A breaker of at most 280 g hooks over the upper lip of a 35 x 7.5 mm rail; behind the lower lip, each of its two poles needs a sliding catch that snaps in by itself and holds without rattling. Heights count down from the rail's middle, depths back from its front face. The lip is 1 mm thick and ends at 17.5 mm. In the case, a stop lies at 29 mm and the end wall from 40.1 to 41.5 mm, with an opening 9.9 mm wide. Inside, the case leaves 14 mm across and 3.1 mm back. A spring 3 mm across, 12 mm long when free and of 1.6 N/mm, stands on the end wall and is 9.6 mm long at rest. A bridge with a 5 x 1.8 mm key at 44.8 mm joins both catches. One screwdriver, working below a cover that ends at 48 mm, draws both with at most 25 N. The yearly need is 400,000.

The catch has to slide, snap and release by hand force, so I mould it in acetal, which slides well without grease.

Its plate is 1.8 mm thick and 13.6 mm wide, and its tip reaches up to 1.6 mm behind the lip. A ramp on the back of the tip lets the rail push the catch aside. On the front a wedge rises 0.4 mm; with only 0.2 mm between plate and lip, it pinches the lip before the catch reaches its stop, which takes up the play.

A lug meets the stop and seats the spring between two cheeks 3.4 mm apart. The plate narrows to a 9 mm tail, and its shoulders meet the end wall after 2.4 mm, when the tip is 0.8 mm clear of the lip. Both springs then pull with 2 x 4.8 x 1.6 = 15 N.

The tail has a slot for the bridge's key and, from 48.4 mm down, one of 6 x 2 mm for the screwdriver. The 2 mm bar below it sees at most 25 x 6 / 4 / 1.2 = 31 MPa. The key's slot is 5.1 x 1.9 mm, 0.1 mm larger than the key each way; at the key's own 5 x 1.8 mm the two mouldings would have no play to go together.

CAD program (CadQuery, mm):

```python
"""Rail clip. Drawn with its length along Y and Z toward the front."""

import cadquery as cq

END = 41.5
WALL = 1.4
RAIL = 17.7
LIP = 1.2
SPRINGS = {  # wire, outside, active coils, free length, fitted length
    "Clip spring": (0.4, 3, 9, 12, 9.6)}
CLIP_W = 13.6
CLIP_BACK = -3
CLIP_REACH = 1.8
CLIP_TRAVEL = 2.4
CLIP_WEDGE = 0.4
CLIP_LUG = -END + WALL + SPRINGS["Clip spring"][4]
CLIP_STOP = CLIP_LUG + 1.5
TAIL_W = 9
TAIL_END = -52.4
BRIDGE_Y = -44.8
BRIDGE_SLOT = (5.1, 1.9)  # 0.1 mm of play round the bridge's key, 5 x 1.8


def box(width, y0, y1, z0, z1):
    """A block centred on X."""
    return cq.Workplane("XY", origin=(0, y0, z0)).box(width, y1 - y0, z1 - z0, centered=(True, False, False))


tip, shoulder, half = -RAIL + CLIP_REACH, -END + WALL + CLIP_TRAVEL, CLIP_W / 2

tail = box(TAIL_W, TAIL_END, shoulder, CLIP_BACK, -LIP).edges("|Z and <Y").fillet(1.5)
plate = (
    box(CLIP_W, shoulder, tip, CLIP_BACK, -LIP)
    .union(tail)
    .cut(box(6, TAIL_END + 2, TAIL_END + 4, CLIP_BACK, -LIP))  # for a screwdriver, clear of the cover that ends at 48 mm
    .cut(box(BRIDGE_SLOT[0], BRIDGE_Y - BRIDGE_SLOT[1] / 2, BRIDGE_Y + BRIDGE_SLOT[1] / 2, CLIP_BACK, -LIP))
)

# lead-in for the rail's lip, over the whole reach
lead_in = (
    cq.Workplane("YZ")
    .polyline([(-RAIL, CLIP_BACK), (tip, CLIP_BACK), (tip, -LIP - 0.3)])
    .close()
    .extrude(half, both=True)
)

# wedge, which pinches the rail's lip before the clip reaches its stop
wedge = (
    cq.Workplane("YZ")
    .polyline([(-RAIL - 0.3, -LIP), (tip - 0.2, -LIP), (-RAIL, CLIP_WEDGE - LIP), (-RAIL - 0.3, CLIP_WEDGE - LIP)])
    .close()
    .extrude(half, both=True)
)

# lug, with cheeks that keep the spring in line
lug = box(5.8, CLIP_LUG - 5, CLIP_STOP, -LIP, -LIP + 3).cut(box(3.4, CLIP_LUG - 5, CLIP_LUG, -LIP, -LIP + 3))

result = plate.cut(lead_in).union(wedge).union(lug)
```
